Two of these lie side by side, centres 37 mm apart, as the deck of a small toy robot. We need 200,000 a year from one design that works on either side.

Datum: plate centre, underside; x across, y rearward.
- 2.3 mm tapping screws from below at x ±2.5 and ±12.5, y -7.5, and at (7.5, 27.5); a 1.8 mm locating peg at (12.5, 27.5).
- Screws near the seam at x ±16, y -22.5, -12.5 and 22.5.
- A plain 2 mm upright rod at (±16, 27.5), which must not turn under 15 N·mm. Steel parts take its bending.
- A motor can, 24.4 mm across, pressed against the underside with its axis along x at y 10, from x 2.7 to 15.
- A plug, 6 × 4.2 mm, passes up near (-9, 19).

Steelwork starts at y 31.5. Fill free areas with building holes on a 5 mm grid. The robot weighs under 90 g and is used outdoors.

The plate must take self-cutting screws, hold a rod against turning and serve left or right. I mould it in ABS, which is tough enough for threads cut in plain 1.9 mm holes. It is 37 × 60 × 2.5 mm and symmetrical about its centre line.

The hole columns at x ±16 lie 2.5 mm from the edges, so two plates keep the 5 mm pitch across their seam; the next column is then only 3.5 mm away. Two slots, 8.7 × 30 mm, pass the plug. The motor can bears on the rails beside one of them. Two 5 × 10 mm windows lie at the front.

The rod's corner holes are 2.05 mm. A tight hole all round could split the corner, so three crush ribs, 2 mm long and about 0.17 mm wide, stand in to 1.94 mm and grip the rod. Whether they hold 15 N·mm is to be tested. The mouth above has a lead-in. Sides and openings have 1° of draft, and the top edge is rounded by 0.3 mm.

The part in CadQuery (millimetres):

```python
"""Deck plate."""

import cadquery as cq

GRID = 5
PUSH_D = 1.94  # grips a rod
PILOT_D = 1.9  # takes a 2.3 tapping screw
LEAD_IN = 0.3
DRAFT = 1
PLATE_W, PLATE_L, PLATE_T = 37, 60, 2.5
PLATE_CORNER_R, PLATE_EDGE_R = 0.8, 0.3
PLATE_ROWS = [(row - 5.5) * GRID for row in range(12)]
EDGE_COLUMN = PLATE_W / 2 - GRID / 2
PLATE_COLUMNS = {2.5: range(12), 7.5: (0, 3, 4, 11), 12.5: (0, 1, 2, 3, 4, 11), EDGE_COLUMN: range(11)}  # the rows that each column has
SCREW_HOLES = [(side * x, PLATE_ROWS[row]) for x, rows in PLATE_COLUMNS.items() for row in rows for side in (-1, 1)]
LEG_HOLES = [(side * EDGE_COLUMN, PLATE_ROWS[11]) for side in (-1, 1)]
LEG_HOLE_D = 2.05  # a rear corner hole takes the plain upright rod; steel parts take the rod's bending
LEG_RIBS, LEG_RIB_L, LEG_RIB_ANGLE = 3, 2, 10  # crush ribs in that hole stand in to the push bore: they keep the rod from turning, and spare the corner
WINDOW_W, WINDOW_L, WINDOW_Y = 5, 10, -20
SLOT_W, SLOT_L, SLOT_Y = 8.7, 30, 10
OPENING_X, OPENING_R = 5, 0.5


def bore(d, z0, z1, mouths=(True, True)):
    """A bore along Z with a lead-in at each open mouth, to be subtracted."""
    low, high = (LEAD_IN * mouth for mouth in mouths)
    corners = [(0, z0), (d / 2 + low, z0), (d / 2, z0 + low), (d / 2, z1 - high), (d / 2 + high, z1), (0, z1)]
    return cq.Workplane("XZ").polyline(list(dict.fromkeys(corners))).close().revolve(360, (0, 0, 0), (0, 1, 0))


def drafted_block(length, width, radius, height, angle=DRAFT):
    """A round-cornered block on z = 0 whose sides lean in."""
    outline = cq.Sketch().rect(length, width).vertices().fillet(radius)
    return cq.Workplane("XY").placeSketch(outline).extrude(height, taper=angle)


plate = drafted_block(PLATE_W, PLATE_L, PLATE_CORNER_R, PLATE_T).faces(">Z").edges().fillet(PLATE_EDGE_R)
for width, length, y in ((WINDOW_W, WINDOW_L, WINDOW_Y), (SLOT_W, SLOT_L, SLOT_Y)):
    opening = drafted_block(width, length, OPENING_R, PLATE_T, -DRAFT)
    for side in (-1, 1):
        plate = plate.cut(opening.translate((side * (OPENING_X + width / 2), y, 0)))
plate = plate.cut(cq.Workplane("XY").pushPoints(SCREW_HOLES).circle(PILOT_D / 2).extrude(PLATE_T))

leg_hole = bore(LEG_HOLE_D, 0, PLATE_T, (False, True))
root = LEG_HOLE_D / 2 + LEAD_IN / 2
rib = (
    cq.Workplane("XZ")
    .polyline([(PUSH_D / 2, 0), (root, 0), (root, LEG_RIB_L + LEAD_IN), (PUSH_D / 2, LEG_RIB_L)])
    .close()
    .revolve(LEG_RIB_ANGLE, (0, 0, 0), (0, 1, 0))
)
for i in range(LEG_RIBS):
    leg_hole = leg_hole.cut(rib.rotate((0, 0, 0), (0, 0, 1), 90 - LEG_RIB_ANGLE / 2 + i * 360 / LEG_RIBS))
for x, y in LEG_HOLES:
    plate = plate.cut(leg_hole.translate((x, y, 0)))

result = plate
```
